A safety scanner looks out through a slot in a vehicle's steel skirt, and this part closes the top of the recess behind that slot against dust and fingers. From the scanner's vertical axis, the skirt's inner face is 56.5 mm ahead, curved to a 578.5 mm radius, and the recess's back wall, 504 mm long and 1.5 mm thick, has its rear face 13.5 mm behind and an 80 mm gap in its middle, where the scanner's head stands. Wall top and slot top are level. At that height the scanner's head is 76 mm in diameter, and its wider body begins 3 mm above. The skirt is slid on from the vehicle's end after the scanner is in place. 300 a year; no load but a hand.

Only 3 mm lie between the wall's top and the scanner's body, so a flat 1.5 mm sheet is the natural cover and leaves 1.5 mm free. It is S235, so that it can be stitch welded to the steel round it, and it only needs laser cutting.

The front edge follows the skirt at a 578.4 mm radius, a gap of 0.1 mm for the weld. The rear edge runs 3 mm past the back wall, which gives a corner to weld in.

Round the head I cut a notch 80 mm wide, 2 mm clear on each side. It is open to the rear, because the skirt arrives with this piece already welded in and must pass the scanner. In front of the head a strip about 16 mm wide remains and joins the two halves.

CAD program (FreeCAD, mm):

```python
"""Groove roof. The origin lies on the floor under the vehicle's middle; the skirt's bow faces -y, and the scanner's axis stands at y = -SCAN_HEAD_Y."""

import FreeCAD as App
import Part
from FreeCAD import Vector

LENGTH = 940
BOW_R = 580
BOW_Y = BOW_R - LENGTH / 2  # each bow's centre lies this far past the middle
BAND_T = 1.5
GROOVE_TOP = 78
GROOVE_BACK = 400
GROOVE_W = 504
SCAN_HEAD = (76, 40)
SCAN_HEAD_Y = 412


def scanner_notch():
    r = SCAN_HEAD[0] / 2 + 2
    y0, y1 = -SCAN_HEAD_Y, 2 * r - SCAN_HEAD_Y
    left, right = Vector(-r, y0, GROOVE_TOP), Vector(r, y0, GROOVE_TOP)
    back_left, back_right = Vector(-r, y1, GROOVE_TOP), Vector(r, y1, GROOVE_TOP)
    notch = Part.Wire([
        Part.Arc(left, Vector(0, y0 - r, GROOVE_TOP), right).toShape(),
        Part.LineSegment(right, back_right).toShape(),
        Part.Arc(back_right, Vector(0, y1 + r, GROOVE_TOP), back_left).toShape(),
        Part.LineSegment(back_left, left).toShape(),
    ])
    return Part.Face(notch)


roof = Part.makeBox(GROOVE_W, 100, BAND_T,
                    Vector(-GROOVE_W / 2, BAND_T + 3 - GROOVE_BACK - 100, GROOVE_TOP))
roof = roof.common(Part.makeCylinder(BOW_R - BAND_T - 0.1, BAND_T, Vector(0, BOW_Y, GROOVE_TOP)))
roof = roof.cut(scanner_notch().extrude(Vector(0, 0, BAND_T)))

result = roof.removeSplitter()
Part.show(result)
```
